- Protects the long outer edge where two plywood panels of a road case meet at 90 degrees, and ties them together.
- The edge is 510 mm long. Datum: its middle, on the wood's corner line.
- Both panels have 5.4 mm rivet holes at ±75 mm along the edge and 20.5 mm in from it, for 4.8 mm rivets with 10.1 mm heads.
- At each end, two more edge strips meet this one at right angles. They cover the wood up to 28.5 mm from their own edges.
- A pressed corner fitting covers the meeting point up to 39.5 mm from the wood's corner along the edge, and up to 50 mm at 28.5 mm in from the edge. It leaves 1.5 mm of room over the wood, and its inside is rounded to 2.4 mm along the edge.
- At one of the four places in the case, two of the eight rivets of a 500 N carrying handle pass through it: 125 N.
- Knocks and scuffs in vans; no painting.
- Four in each case, 12,000 a year.

A straight strip of constant section, 12,000 times a year, is a job for extrusion. I choose 6063 aluminium, anodised, which needs no paint.

The wall is 1.5 mm, the room under the corner fitting. The legs are 30 mm outside and cover 28.5 mm of wood. That leaves 8 mm from the rivet's centre to the leg's edge, so the 10.1 mm head lies wholly on metal. The outer corner is rounded to 2.5 mm, to clear the 2.4 mm inside the corner fitting. That thins the metal to 1.1 mm at the corner, where the wood backs it. Shallow flutes, 0.25 mm deep, run along both faces.

Each end stops 29 mm from the wood's corner, 0.5 mm clear of the crossing strips. The length is therefore 510 - 58 = 452 mm, and the corner fitting hides 10.5 mm of each end at the outer corner and 21 mm at the legs' edges. Both cuts are square. The four holes are 5.0 mm, close on the rivet, so the angle decides where the rivets sit. The piece has no left or right.

The model, in FreeCAD:

```python
"""End angle."""

import FreeCAD as App
import Part
from FreeCAD import Vector

WIDTH = 510
WALL = 1.5
ANGLE_LEG, ANGLE_R, FLUTE_W, FLUTE_DEEP, FLUTE_PITCH = 30, 2.5, 2.4, 0.25, 7
MITRE_GAP = 0.5
ANGLE_END = ANGLE_LEG - WALL + MITRE_GAP  # the angles stop short, under the ball corners
RIVET_HOLE = 5
ANGLE_RIVET = 20.5
ANGLE_PITCH = 150


def flutes(start, end, face):
    """The outline of a fluted face, as pairs of (along, out), from start down to end."""
    count = round((start - end) / FLUTE_PITCH)
    middles = [start + (end - start) * n / count for n in range(1, count)]
    return [p for m in middles for p in [(m + FLUTE_W / 2, face), (m, face - FLUTE_DEEP), (m - FLUTE_W / 2, face)]]


tip = WALL - ANGLE_LEG
half = [*flutes(WALL, tip, WALL), (tip, WALL), (tip, 0)]

start = ANGLE_END - WIDTH / 2
end = WIDTH / 2 - ANGLE_END
rivets = (-ANGLE_PITCH / 2, ANGLE_PITCH / 2)
inset = ANGLE_RIVET

outline = [(WALL, WALL), *half, (0, 0), *[(z, y) for y, z in reversed(half)], (WALL, WALL)]
profile = Part.Face(Part.makePolygon([Vector(start, y, z) for y, z in outline]))
bar = profile.extrude(Vector(end - start, 0, 0))
corner = [e for e in bar.Edges if e.CenterOfMass.isEqual(Vector(0, WALL, WALL), 1e-6)]
bar = bar.makeFillet(ANGLE_R, corner)

# Rivet holes through both legs
for x in rivets:
    bar = bar.cut(Part.makeCylinder(RIVET_HOLE / 2, ANGLE_LEG, Vector(x, -inset, -ANGLE_LEG / 2), Vector(0, 0, 1)))
    bar = bar.cut(Part.makeCylinder(RIVET_HOLE / 2, ANGLE_LEG, Vector(x, -ANGLE_LEG / 2, -inset), Vector(0, 1, 0)))

result = bar
Part.show(result)
```
